Needed: 4,000 planet gears a year, four to a gearbox, for its slow output stage.
- Each meshes with a hardened sun of 32 teeth and a tempered, unhardened ring of 96 internal teeth, both module 0.8, 20 degrees, straight.
- Its axis lies 25.6 mm from the gearbox's axis.
- Each mesh needs 0.12 mm of play along the pitch circle; sun and ring already give 0.06 each.
- It turns on a drawn cup needle bearing, 10 x 14 x 12, pressed into it.
- Between the two steel washers beside it there is 14.3 mm, and it must float.
- At the peak, sun and ring each push on a tooth with 415 N, in both directions of drive. It turns at 680 rpm on its pin, in grease.

Ring and sun settle the tooth count: (96 - 32) / 2 = 32, so the gear is 27.2 mm over its tips. The width is 14 mm, which leaves 0.15 mm of float at each washer and covers the whole 12 mm bearing. On that width 415 N gives about 100 MPa at the tooth root, and every tooth is bent both ways as it passes from sun to ring.

I hob it in 16MnCr5 and case-harden it, for a hard flank over a tough core. The case is only 0.16 mm, a fifth of the module, so that the small teeth don't harden through. The flanks stay as quenched; thinning each tooth by 0.06 mm leaves room for their distortion. The bore is ground after hardening, to 13.98 mm, so the thin bearing cup is held tight and round. Between bore and tooth root 4.8 mm of steel remain.

CAD program (build123d, mm):

```python
"""Output planet."""

import math
from build123d import *

FRAME = 95
TIGHT = 0.02
EDGE = 0.5
NEEDLE_D = 14
MODULE, PRESSURE_ANGLE = 0.8, 20
BACKLASH = 0.06  # off each gear's teeth: room for the quench, and for a shift of the planet's axis under load
OUTPUT_PLANET_TEETH = 32
OUTPUT_PLANET_W = 14


def polar(r, angle):
    return r * math.cos(math.radians(angle)), r * math.sin(math.radians(angle))


def contour(*corners, bore=False):
    """A turned contour from front to rear, as (diameter, z). A corner's third size is its chamfer."""
    beyond = 2 * FRAME if bore else 0
    path = [(beyond, corners[0][1]), *corners, (beyond, corners[-1][1])]
    points = []
    for before, corner, after in zip(path, path[1:], path[2:]):
        d, z = corner[:2]
        if len(corner) == 2:
            points.append((d, z))
            continue
        for other in (before, after):
            way = Vector((other[0] - d) / 2, other[1] - z).normalized() * corner[2]
            points.append((d + 2 * way.X, z + way.Y))
    return points


def plain(d, length, edge=EDGE, bore=False):
    return contour((d, 0, edge), (d, length, edge), bore=bore)


def half_section(outside, inside=None):
    inside = inside or [(0, outside[0][1]), (0, outside[-1][1])]
    with BuildSketch(Plane.XZ) as section:
        Polygon(*[(d / 2, z) for d, z in inside[:1] + outside + inside[:0:-1]], align=None)
    return section.sketch


def tip_d(teeth):
    return MODULE * (teeth + 2)


def root_d(teeth):
    return MODULE * (teeth - 2.5)


def involute_flanks(teeth, inner_d, outer_d, thinner):
    """The rising and the falling flank of each tooth, as points; the first tooth lies on +x."""
    base = MODULE * teeth / 2 * math.cos(math.radians(PRESSURE_ANGLE))
    involute = lambda angle: math.tan(angle) - angle
    at_base = (math.pi * MODULE / 2 - thinner) / (MODULE * teeth) + involute(math.radians(PRESSURE_ANGLE))
    radii = [(inner_d + (outer_d - inner_d) * k / 4) / 2 for k in range(5)]
    flank = [(r, math.degrees(at_base - involute(math.acos(min(base / r, 1))))) for r in radii]
    return [[polar(r, 360 * k / teeth + side * half) for r, half in flank[::-side]] for k in range(teeth) for side in (-1, 1)]


def toothed(flanks):
    with BuildSketch() as outline:
        with BuildLine():
            for flank, following in zip(flanks, flanks[1:] + flanks[:1]):
                Spline(*flank)
                RadiusArc(flank[-1], following[0], -math.hypot(*flank[-1]))
        make_face()
    return outline.sketch


def tooth_gaps(teeth):
    """What the hob takes from a blank."""
    with BuildSketch() as gaps:
        Circle(tip_d(teeth) / 2 + MODULE)
        add(toothed(involute_flanks(teeth, root_d(teeth), tip_d(teeth) + MODULE / 4, BACKLASH)), mode=Mode.SUBTRACT)
    return gaps.sketch


NEEDLE_SEAT_D = NEEDLE_D - TIGHT
teeth = OUTPUT_PLANET_TEETH
width = OUTPUT_PLANET_W

with BuildPart() as planet:
    revolve(half_section(plain(tip_d(teeth), width), plain(NEEDLE_SEAT_D, width, 0.3, bore=True)))
    extrude(tooth_gaps(teeth), width, mode=Mode.SUBTRACT)

result = planet.part
```
